- Keeps dust and splashed water out of a hollow robot arm, at a round hand hole under a flat cover.
- Datum: the centre of the hole.
- The arm has a flat machined face with an opening of 114 mm.
- The cover is a stiff disc of 140 mm.
- Four M5 screws stand on a 127 mm circle. Each passes a steel spacer, 10 mm across and 1 mm thick, that sets the gap between arm and cover.
- The cover comes off for cable work and goes back on, so the seal must spring back.
- 800 a year; oil mist, IP54.

The spacers fix the gap at 1 mm, so the seal only has to fill it. Closed-cell foam 1.5 mm thick is squeezed by a third, needs little force and does not soak up water. A flat ring can be laser-cut from sheet without a tool.

The outside matches the cover at 140 mm. The inside is 110 mm, so the foam reaches 2 mm past the edge of the opening all round and still covers that edge when it is laid slightly off centre.

The four holes are 10 mm, the size of the spacers. The foam therefore holds the spacers in place while the cover is put on, and none of it is trapped under them. That leaves 1.5 mm of foam outside each hole and 3.5 mm inside it, of which 1.5 mm lies on the arm's face and is squeezed. This narrow inner strip does the sealing at the screws.

The model, in CadQuery:

```python
"""Lower arm gasket."""

import cadquery as cq

GASKET = 1.5
PLAIN_WASHER = {4: (4.3, 9, 0.8), 5: (5.3, 10, 1), 6: (6.4, 12, 1.6), 10: (10.5, 20, 2), 16: (17, 30, 3)}  # ISO 7089

ARM_OPENING, ARM_COVER, ARM_COVER_CIRCLE = 114, (140, 3), 127

foam = (
    cq.Workplane("XY")
    .circle(ARM_COVER[0] / 2)
    .circle((ARM_OPENING - 4) / 2)
    .polarArray(ARM_COVER_CIRCLE / 2, 45, 360, 4)
    .circle(PLAIN_WASHER[5][1] / 2)
    .extrude(GASKET)
)

result = foam
```
